Two of these stand on a steel carrier plate, 51.2 mm apart, and connect a robot's squeegee to its lifting gear. Positions are ahead of the squeegee's swing axis and above the floor, with the squeegee down.
- Carrier plate: 4 mm thick, its top at 66.
- Two links hold it by 8 mm pins, 33.4 ahead, at 82 and 122.
- An actuator lifts by an 8 mm pin on the swing axis, at 131. It pulls with up to 400 N on the pair.
- Once landed, the squeegee must rise and fall freely by 40 mm in all against that pin, to follow ramps.
- An anchor post with an M4 stud holds a centring spring, 34 ahead at 102.
- A caught squeegee loads the lower link pin with 305 N on each side.
- Splashes of detergent.

The yearly need is 2,000.

All the pins cross this part at right angles and load it in its own plane, so it stays a flat 4 mm plate of mild steel, 61 by 75 mm. It is laser-cut, welded upright on the carrier and powder coated.

The free travel comes from an upright slot, 8.3 mm wide and 48.1 long. The actuator lifts at its upper end; when the squeegee stands on the floor, the pin runs on down the slot, and the squeegee presses only with its own weight.

Above the slot, 6 mm of plate remain. With 200 N on each cheek, that strip bends over 8.3 mm with about 18 MPa.

The link pins have 8.3 mm holes, which leave room for the coat. At 305 N the pin presses with about 10 MPa. Between them a tapped M4 hole takes the spring's post directly.

A 14 mm tab below enters the carrier by 3.5 mm and locates the cheek for welding. The upper corners have a 6 mm radius.

The model, in build123d:

```python
"""Carrier cheek, drawn lying flat: x is ahead of the swing axis, y is the height above the floor, and z runs through the plate."""

from math import asin, cos, degrees, radians
from build123d import *

PLATE = 4
PIN_D = 8
PIN_HOLE = 8.3
LINK_L = 80
LIFT = 30
FLOAT = {"deck": 36, "squeegee": 40}
LINK_Z = (97, 137)  # pins on the frame
LINK_DROP = degrees(asin(LIFT / 2 / LINK_L))
LINK_RUN = LINK_L * cos(radians(LINK_DROP))
EYE_Z = 131
EYE_RIM = 10
SWING_Y = 88
CARRIER_Z, SQUEEGEE_LUG_Y = 62, 200
CARRIER_POST = (122, 102)
CUT = Mode.SUBTRACT


def level(z):
    """The (x, y) plane at z, with the normal along +z."""
    return Plane.XY.offset(z)


def rects(plane, points, w, h, r=0):
    with BuildSketch(plane) as s:
        with Locations(*points):
            RectangleRounded(w, h, r) if r else Rectangle(w, h)
    return s.sketch


def discs(plane, points, d):
    with BuildSketch(plane) as s:
        with Locations(*points):
            Circle(d / 2)
    return s.sketch


def disc(plane, d, u=0, v=0):
    return discs(plane, [(u, v)], d)


def ovals(plane, points, length, width, angle=0):
    with BuildSketch(plane) as s:
        with Locations(*points):
            SlotOverall(length, width, rotation=angle)
    return s.sketch


def outline(plane, points):
    """A polygon; a corner (u, v, r) is rounded."""
    turn = sum(a[0] * b[1] - a[1] * b[0] for a, b in zip(points, points[1:] + points[:1]))
    with BuildSketch(plane) as s:
        Polygon(*[p[:2] for p in (points if turn > 0 else points[::-1])], align=None)
        for u, v, r in (p for p in points if len(p) == 3):
            fillet(s.vertices().sort_by_distance((u, v, 0))[0], r)
    return s.sketch


TAB_W = 14


def float_slot(plane, top, length):
    """The squeegee hangs on its actuator's pin by this slot's upper end, and floats once it stands on the floor."""
    return ovals(plane, [(0, top - length / 2)], length + PIN_D + 0.1, PIN_HOLE, 90)


CARRIER_PIN = SQUEEGEE_LUG_Y - LINK_RUN - SWING_Y  # the links' pins, ahead of the swing axis

with BuildPart() as p:
    extrude(outline(level(0), [(-15, CARRIER_Z + PLATE), (CARRIER_PIN + 13, CARRIER_Z + PLATE), (CARRIER_PIN + 13, EYE_Z + EYE_RIM, 6), (-15, EYE_Z + EYE_RIM, 6)]), PLATE)
    extrude(rects(level(0), [(CARRIER_PIN / 2, CARRIER_Z + PLATE)], TAB_W, 2 * PLATE - 1), PLATE)
    extrude(discs(level(0), [(CARRIER_PIN, z - LIFT / 2) for z in LINK_Z], PIN_HOLE), PLATE, mode=CUT)
    extrude(float_slot(level(0), EYE_Z, FLOAT["squeegee"]), PLATE, mode=CUT)
    extrude(disc(level(0), 4, CARRIER_POST[0] - SWING_Y, CARRIER_POST[1]), PLATE, mode=CUT)

result = p.part
```
